Please design the cross piece at the front of a garden cart's frame, 30,000 a year. Datum: its top face, on the axis of an M10 king bolt; x forward, y sideways.

Two frame rails, 3 mm thick, stand on top at y = ±219 to 222 and are fixed there. The axle's arch bolts up underneath with the king bolt and M8 bolts at y = ±132. Its legs, at y = ±177, each push up with 1,780 N on bumps.

The piece also catches the tub's latch: two 10 mm round legs at y = ±71, 20 mm down, pointing rearward to x = 22.5, sprung, with tips bevelled 20 degrees from upright. Lowering the tub must push them forward until they drop in. The latch housing starts at x = 39; tyres pass 40 mm below the datum.

It is one S355 pressing, 2.5 mm thick, blanked with its holes and then bent on the brake. The arch legs push up 43 mm inboard of the rails. A flat plate 73 mm wide would see 1,780 N × 43 mm / 76 mm³, about 1,000 MPa, so it needs depth. An apron along the front, 34 mm deep in the middle, gives it. A 22 mm cheek is turned down at each end.

The apron is also the latch's striker. It leans forward by 20 degrees, to match the bevelled tips, so the descending legs slide down its face and are pushed forward. Two slots, 25 × 15 mm, then let them in. That leaves 7.5 mm each side of a leg for a tub that lands off centre.

The plate runs out to 229 mm, so the rails stand on flat metal, 2 mm clear of the bend. Each cheek has a small notch in its edge.

CAD program (CadQuery, mm):

```python
"""Front member. A plate with an apron for the latch, and a cheek at each end. Its top is z = 0, and the king bolt's axis, the brief's datum, is at x = 362, y = 0."""

from math import cos, radians, sin, tan
import cadquery as cq

FRONT_X = 362
SIDES = (-1, 1)
LIGHT_T = 2.5
M8_HOLE = 9
M10_HOLE = 11
RIB_PITCH = 66
ARCH_SCREW_Y = 2 * RIB_PITCH  # near the arches' legs; the front frame's bolt heads lie under the tub's outer ribs
MEMBER_TO, MEMBER_Y, MEMBER_H = 386, 229, 34
RAMP = 20  # the apron leans forward, and is the latch's striker
MEMBER_FLANGE_Y = (220, 150)  # at its root and its edge
CHEEK_ROOT, CHEEK_EDGE, CHEEK_H, NOTCH_X, NOTCH_R = (313, 383), (338, 374), 22, 360, 6
LOOP_Y = 71
CATCH_AT, CATCH_H, CATCH_SIDE = 20.5, 15, 5  # slots, measured down the apron, with room to each side

KNEE = 2 * LIGHT_T  # outside radius of a bend
CHEEK = [(CHEEK_ROOT[0], -KNEE - 2), (CHEEK_EDGE[0], -CHEEK_H), (CHEEK_EDGE[1], -CHEEK_H), (CHEEK_ROOT[1], -KNEE - 2)]
RAMP_PLANE = cq.Plane(origin=(MEMBER_TO, 0, -LIGHT_T / 2), xDir=(0, 1, 0), normal=(cos(radians(RAMP)), 0, sin(radians(RAMP))))  # the middle of the apron
APRON = [(MEMBER_FLANGE_Y[0], -KNEE), (MEMBER_FLANGE_Y[1], -MEMBER_H), (-MEMBER_FLANGE_Y[1], -MEMBER_H), (-MEMBER_FLANGE_Y[0], -KNEE)]
MEMBER_HOLES = [(-ARCH_SCREW_Y, M8_HOLE), (0, M10_HOLE), (ARCH_SCREW_Y, M8_HOLE)]

# the plate, bent down at the front to the apron's root
miter = LIGHT_T / 2 * tan(radians(90 - RAMP) / 2)
outer_end = RAMP_PLANE.toWorldCoords((0, -KNEE, LIGHT_T / 2))
inner_end = RAMP_PLANE.toWorldCoords((0, -KNEE, -LIGHT_T / 2))
plate = (
    cq.Workplane("XZ")
    .polyline([
        (CHEEK_ROOT[0], 0),
        (MEMBER_TO + miter, 0),
        (outer_end.x, outer_end.z),
        (inner_end.x, inner_end.z),
        (MEMBER_TO - miter, -LIGHT_T),
        (CHEEK_ROOT[0], -LIGHT_T),
    ])
    .close()
    .extrude(MEMBER_FLANGE_Y[0], both=True)
    .edges(cq.selectors.NearestToPointSelector((MEMBER_TO + miter, 0, 0)))
    .fillet(KNEE)
    .edges(cq.selectors.NearestToPointSelector((MEMBER_TO - miter, 0, -LIGHT_T)))
    .fillet(KNEE - LIGHT_T)
)

# the plate, bent down at each end to the cheeks' roots
length, drop = CHEEK_ROOT[1] - CHEEK_ROOT[0], KNEE + 2
channel = (
    cq.Workplane("XY", origin=(CHEEK_ROOT[0], 0, -drop))
    .box(length, 2 * MEMBER_Y, drop, centered=(False, True, False))
    .edges("|X and >Z")
    .fillet(KNEE)
)
inside = (
    cq.Workplane("XY", origin=(CHEEK_ROOT[0], 0, -drop))
    .box(length, 2 * (MEMBER_Y - LIGHT_T), drop - LIGHT_T, centered=(False, True, False))
    .edges("|X and >Z")
    .fillet(KNEE - LIGHT_T)
)
channel = channel.cut(inside)

# the cheeks, each with a notch in its edge
notch = (
    cq.Workplane("XY", origin=(NOTCH_X, MEMBER_Y, NOTCH_R + 1 - CHEEK_H))
    .box(2 * NOTCH_R, 4 * LIGHT_T, 2 * NOTCH_R, centered=(True, True, False))
    .translate((0, 0, -2 * NOTCH_R))
    .edges("|Y and >Z")
    .fillet(NOTCH_R - 0.5)
)
cheek = (
    cq.Workplane("XZ", origin=(0, MEMBER_Y, 0))
    .polyline(CHEEK)
    .close()
    .extrude(LIGHT_T)
    .edges("|Y")
    .edges("<Z")
    .fillet(2)
    .cut(notch)
)

# the apron, with the latch's slots
slots = (
    cq.Workplane(RAMP_PLANE)
    .pushPoints([(s * LOOP_Y, -CATCH_AT) for s in SIDES])
    .slot2D(2 * CATCH_SIDE + CATCH_H, CATCH_H)
    .extrude(LIGHT_T, both=True)
)
apron = (
    cq.Workplane(RAMP_PLANE)
    .polyline(APRON)
    .close()
    .extrude(LIGHT_T / 2, both=True)
    .edges(cq.selectors.ParallelDirSelector(RAMP_PLANE.zDir))
    .edges("<Z")
    .fillet(10)
    .cut(slots)
)

member = plate.union(channel).union(cheek).union(cheek.mirror("XZ")).union(apron)
for y, d in MEMBER_HOLES:
    member = member.cut(cq.Workplane("XY").center(FRONT_X, y).circle(d / 2).extrude(-LIGHT_T))

result = member
```
